Design the tyre for the driven wheels of an indoor delivery robot, 600 a year. It sits on an aluminium hub 62 mm in diameter and 28 mm wide, which has a rib 66 mm in diameter and 10 mm wide round its middle. The axle runs 40 mm above the floor. The wheel carries about 200 N in normal running and 400 N when the robot is near tipping, and it drives with up to 6.3 N m. The robot often turns on the spot on vinyl and tile, sometimes wet, and bumps over 8 mm sills. The wheel turns in a chassis opening 46 mm wide.

Grip on smooth floors comes first, so the tyre is natural rubber. It is vulcanised onto the hub, which stands in the mould. Natural rubber doesn't hold to bare aluminium, so the hub's rim is first blasted and coated with a rubber-to-metal bonding agent. The cure then makes the bond in the same step, and a worn wheel is changed as one piece.

The axle height gives an outside diameter of 80 mm, so the rubber is 9 mm thick, and 7 mm over the rib. It covers the hub's full 28 mm and leaves 18 mm of the opening's width free. A groove moulded round the rib keys the tyre sideways when the wheel scrubs. The drive torque asks little of the bond: 6.3 N m at a radius of 31 mm is 203 N, over about 5,450 mm², or 0.04 MPa.

Both outer edges are rounded by 5 mm. An 18 mm flat tread remains, and no sharp edge drags as the robot turns on the spot.

The part in FreeCAD (millimetres):

```python
"""Tyre."""

import FreeCAD as App
import Part
from FreeCAD import Vector

WHEEL_D = 80
WHEEL_W = 28
HUB_D = 62
HUB_RIB_D = 66
HUB_RIB_W = 10


def rims(shape, radius):
    return [e for e in shape.Edges
            if isinstance(e.Curve, Part.Circle) and abs(e.Curve.Radius - radius) < 1e-3]


def make_tyre():
    tyre = Part.makeCylinder(WHEEL_D / 2, WHEEL_W)
    tyre = tyre.makeFillet(5, rims(tyre, WHEEL_D / 2))
    tyre = tyre.cut(Part.makeCylinder(HUB_D / 2, WHEEL_W + 2, Vector(0, 0, -1)))
    rib = Part.makeCylinder(HUB_RIB_D / 2, HUB_RIB_W, Vector(0, 0, (WHEEL_W - HUB_RIB_W) / 2))
    return tyre.cut(rib)


result = make_tyre()
Part.show(result)
```
